Two rollers lie side by side between two equal upright plates, 44 mm apart inside. Design the plate. Datum: the middle of its foot.

- The roller axes are at ±36 mm, 74 mm up. Each ends in a sealed bearing, 37 mm outside and 7 mm wide, fitted from the inner face. The axes must be parallel, with a little end play.
- The plate stands in a steel channel 194 mm wide inside, with a 6 mm inner bend radius. M6 screws come through the channel's sides 45 mm up.
- One M6 screw with an 18 mm washer clamps each plate down through its middle. The unit swivels 5 degrees either way about a pivot 32 mm from that screw.
- Work bars pass over the middle, their undersides 108 mm up.
- Each bearing carries 100 N, or 500 N in a knock.
- Coolant runs over it.
- 1,280 a year.

Everything depends on where the two bearing seats lie, so the foot is milled first and the seats are cut from it in one set-up. The outline is laser-cut from 20 mm 6061-T6, which machines fast and does not rust.

Each seat is 37 mm wide and 7.2 mm deep, for 0.2 mm of end play, with a 33 mm hole behind it that bears on the outer ring only. A 500 N knock presses the seat with 2 MPa. Two holes for 8 mm pins, 80 mm to either side, keep the facing plates' seats in line.

At 5 degrees the clamp screw shifts 2.8 mm, so its hole is 12 mm; 4 mm of metal stays on each side. A saddle 26 mm wide, cut down to 79 mm, sinks its head below the bars. The plate is 101 mm high and clears them by 7 mm. Chamfers at the foot clear the channel's bends.

The part in FreeCAD (millimetres):

```python
"""Cheek: the upright plate, drawn lying flat. The origin is the middle of its foot, at half its thickness; y points up, and the inner face looks toward +z."""

import FreeCAD as App
import Part
from FreeCAD import Vector

X, Y, Z = Vector(1, 0, 0), Vector(0, 1, 0), Vector(0, 0, 1)
SIDES = (-1, 1)
PITCH = {3: 0.5, 4: 0.7, 5: 0.8, 6: 1, 8: 1.25, 10: 1.5, 12: 1.75, 14: 2}  # ISO metric coarse threads
LEAD_IN = 0.5
PRESS = 0.02
DECK_TOP = 845
ROLLER_SPAN = 72
ROLLER_Z = 925
ROWS = [s * ROLLER_SPAN / 2 for s in SIDES]
BEARING = (25, 37, 7)  # 6805-2RS
SEAT_D = BEARING[1] + 0.01
BEARING_FLOAT = 0.2
TROUGH_L = 204
TROUGH_T = 5
TROUGH_R = 6
SHIM_T = 1
CHEEK_T = 20
CHEEK_H = 101
CHEEK_SCREW_Z = 45
SADDLE = 26
SADDLE_Z = 79
SKEW_HOLE = 12
CHEEK_L = TROUGH_L - 2 * TROUGH_T
CHEEK_Z = DECK_TOP + SHIM_T + TROUGH_T
DOWEL_D = 8
CHEEK_PINS = [(s * 80, 20) for s in SIDES]


def drill(part, points, d, depth, way=-Z):
    """Holes in the part, from the points along way."""
    return part.cut([Part.makeCylinder(d / 2, depth, Vector(*p), way) for p in points])


def tap(part, points, m, depth, way=-Z):
    """Blind threads, with the core hole three pitches deeper."""
    part = drill(part, points, m, depth, way)
    return drill(part, points, m - PITCH[m], depth + 3 * PITCH[m], way)


def holes(part, points, d):
    """Round holes through the plate."""
    return drill(part, [(x, y, CHEEK_T / 2) for x, y in points], d, CHEEK_T)


def bearing_seats(part, points, face, d, depth):
    """Seats for ball bearings, each with its lead-in."""
    part = drill(part, [(x, y, face) for x, y in points], d, depth)
    return part.cut([Part.makeCone(d / 2, d / 2 + LEAD_IN, LEAD_IN, Vector(x, y, face - LEAD_IN)) for x, y in points])


CHEEK_BORES = [(y, ROLLER_Z - CHEEK_Z) for y in ROWS]
SHOULDER_D = 33  # bears on a 6805's outer ring only

side = [
    (-CHEEK_L / 2 + TROUGH_R, 0),
    (CHEEK_L / 2 - TROUGH_R, 0),
    (CHEEK_L / 2, TROUGH_R),
    (CHEEK_L / 2, CHEEK_H - 14),
    (CHEEK_L / 2 - 14, CHEEK_H),
    (-CHEEK_L / 2 + 14, CHEEK_H),
    (-CHEEK_L / 2, CHEEK_H - 14),
    (-CHEEK_L / 2, TROUGH_R),
]
outline = Part.makePolygon([Vector(x, y, -CHEEK_T / 2) for x, y in side + side[:1]])
cheek = Part.Face(outline).extrude(CHEEK_T * Z)

saddle = Part.makeBox(SADDLE, CHEEK_H, CHEEK_T, Vector(-SADDLE / 2, SADDLE_Z, -CHEEK_T / 2))
saddle = saddle.makeFillet(1, [e for e in saddle.Edges if e.BoundBox.ZLength > CHEEK_T / 2])
cheek = cheek.cut(saddle)  # the clamp screw lies under the bar

cheek = holes(cheek, CHEEK_BORES, SHOULDER_D)
cheek = holes(cheek, CHEEK_PINS, DOWEL_D - PRESS)
cheek = bearing_seats(cheek, CHEEK_BORES, CHEEK_T / 2, SEAT_D, BEARING[2] + BEARING_FLOAT)
cheek = drill(cheek, [(0, SADDLE_Z, 0)], SKEW_HOLE, SADDLE_Z, -Y)
for s in SIDES:
    cheek = tap(cheek, [(s * CHEEK_L / 2, CHEEK_SCREW_Z, 0)], 6, 14, -s * X)

result = cheek.removeSplitter()
Part.show(result)
```
